An aluminium piston slides in an anodised aluminium bore, and the two must not touch. A ring on the piston has to keep them apart.

- Bore: 16 mm. Piston lands: 15.7 mm.
- Groove in the piston: 14 mm across, 2.15 mm wide, with a solid land on each side.
- Side load at the ring: about 4 N. Speed: up to 0.5 m/s over a 20 mm stroke, greased.
- A separate cup seals the piston, so the ring must not trap air behind it.
- It is fitted by hand, without heating, in air up to 60 °C.
- Need: 2,000 a year.

Acetal slides well on anodised aluminium and is stiff enough for a 4 N side load. At 2,000 a year the ring is turned from bar, which needs no mould.

It is 15.9 mm outside and 14 mm inside. On the groove's floor it stands 0.1 mm proud of the lands and keeps 0.05 mm to the bore, so it touches before the metal does. Its 2 mm width leaves 0.15 mm of end play in the groove.

A closed ring would have to stretch (15.7 − 14) / 14 = 12% to pass the land. A 1 mm slit lets it spring open instead, with only about 1% strain in its 0.95 mm wall. Air also passes through the slit, so no pressure builds up behind the ring.

The model, in OpenSCAD:

```openscad
// Wear ring. Slit, so that it springs over the piston's land and lets no pressure build up behind it.

$fn = 96;

PLAY = 0.1;  // off each shaft; anodising takes up to half of it
BORE = 16;  // an ISO 6432 bore, honed to Ra 0.2 and hard anodised
RING_GROOVE_D = 14;
RING_D = BORE - PLAY;
RING_W = 2;
RING_SLIT = 1;

module ring() {
    linear_extrude(RING_W)
        difference() {
            circle(d = RING_D);
            circle(d = RING_GROOVE_D);
            translate([-RING_SLIT / 2, 0])
                square([RING_SLIT, RING_D]);
        }
}

ring();
```
